A thruster hangs beside the tail of an underwater vehicle, and this bracket joins its pylon to three bosses in the shell.

Datum: midway between the tops of the two outer bosses; x horizontal toward the third boss, y along the first two, z up.
- Bosses, level, for 2.9 mm tapping screws: (0, 9), (0, −9) and (10.5, 0).
- Pylon end face: centred at x −19.7, y 0, z 15.2. It faces +x and upward, 34.7° above horizontal. An 8 mm collar with the motor's lead stands 3.9 mm out of its centre. Two 2.9 mm screws lie 8 mm either side, on a line turned 37° from the face's steepest line, the upper one toward −y.

Crews may lift the whole vehicle by the thruster: 80 N upward at x −61, y 5, z −22. Sea water; 600 a year.

The two seats differ by a single angle about y, so one bend in flat sheet joins them. The tab stands at 124.7° to the foot. At 600 a year that needs no tooling beyond laser and press brake.

The lift bends the foot most at the line of the two outer screws, 61 mm from the load: 80·61 = 4,880 N mm. The foot is 28 mm wide there, less two 3.3 mm holes. With 3.42 mm sheet its section modulus is 21.4·3.42²/6 = 42 mm³, so the stress is about 117 MPa. 5052-H32 yields near 190, bends well and stands sea water; I anodise it.

The bend has a 3.5 mm inside radius. Beyond the outer screws the foot narrows to the third one, and the tab narrows above the pylon's collar, since neither needs its full width there. An 8.2 mm hole passes the collar with the lead.

CAD program (CadQuery, mm):

```python
"""Starboard rear bracket. The origin is the corner where the middle planes of foot and tab meet; the brief's datum lies at (8.2, 0, -1.7) from it, with the same axes."""

import math
import cadquery as cq

CLEAR = 3.3

REAR_LEAN = 45
REAR_RAKE = 22
sin = lambda degrees: math.sin(math.radians(degrees))
cos = lambda degrees: math.cos(math.radians(degrees))
LEAD_Z = 9
COLLAR_D = 8
BRACKET_T, BRACKET_BEND = 3.42, 3.5
UP = cq.Vector(0, 0, 1)

side = -1

# The thruster
centre = cq.Vector(side * 72, 360, 62)
axis = cq.Vector(side * sin(REAR_LEAN) * cos(REAR_RAKE), -sin(REAR_RAKE), cos(REAR_LEAN) * cos(REAR_RAKE))
pylon = cq.Vector(-side, 0, 0)
reach, screws, foot_z = 55, (1, 17), 84

# The bracket, about the corner of its middle line: the foot runs along x, the tab rises at angle from it
normal = (pylon - axis * pylon.dot(axis)).normalized()
pad = centre + normal * (reach + BRACKET_T / 2) + axis * LEAD_Z
slope = UP - normal * normal.z
corner = pad + slope * ((foot_z + BRACKET_T / 2 - pad.z) / slope.z)
place = cq.Plane(corner, cq.Vector(normal.x, normal.y, 0), UP)
angle = math.degrees(place.xDir.getAngle(pad - corner))
flat = (BRACKET_BEND + BRACKET_T / 2) / math.tan(math.radians(angle / 2))

spots = [place.toLocalCoords(pad + axis * (z - LEAD_Z)) for z in (LEAD_Z, *screws)]
tab_holes = [(math.hypot(p.x, p.y * 0 + p.z), p.y) for p in spots]
foot_holes = [(flat + 5.5, -9), (flat + 5.5, 9), (flat + 16, 0)]

foot = (
    cq.Sketch()
    .polygon([
        (flat, -14), (flat + 9.5, -14), (flat + 20.5, -4),
        (flat + 20.5, 4), (flat + 9.5, 14), (flat, 14), (flat, -14),
    ])
    .vertices("not <X")
    .fillet(4)
    .reset()
    .push(foot_holes)
    .circle(CLEAR / 2, mode="s")
)

# The tab's holes are for the lead's collar and the pylon's screws
tab = (
    cq.Sketch()
    .polygon([
        (flat, -14), (flat + 16, -14), (flat + 27, -9),
        (flat + 27, 9), (flat + 16, 14), (flat, 14), (flat, -14),
    ])
    .vertices(">X")
    .fillet(4)
    .reset()
    .push(tab_holes[:1])
    .circle((COLLAR_D + 0.2) / 2, mode="s")
    .reset()
    .push(tab_holes[1:])
    .circle(CLEAR / 2, mode="s")
)

tab_plane = cq.Plane((0, 0, 0), (cos(angle), 0, sin(angle)), (-sin(angle), 0, cos(angle)))

foot_plate = cq.Workplane("XY").workplane(offset=-BRACKET_T / 2).placeSketch(foot).extrude(BRACKET_T)
tab_plate = cq.Workplane(tab_plane).workplane(offset=-BRACKET_T / 2).placeSketch(tab).extrude(BRACKET_T)
bend = (
    cq.Workplane("YZ", origin=(flat, 0, 0))
    .rect(28, BRACKET_T)
    .revolve(180 - angle, (0, BRACKET_BEND + BRACKET_T / 2), (1, BRACKET_BEND + BRACKET_T / 2))
)

result = foot_plate.union(bend).union(tab_plate)
```
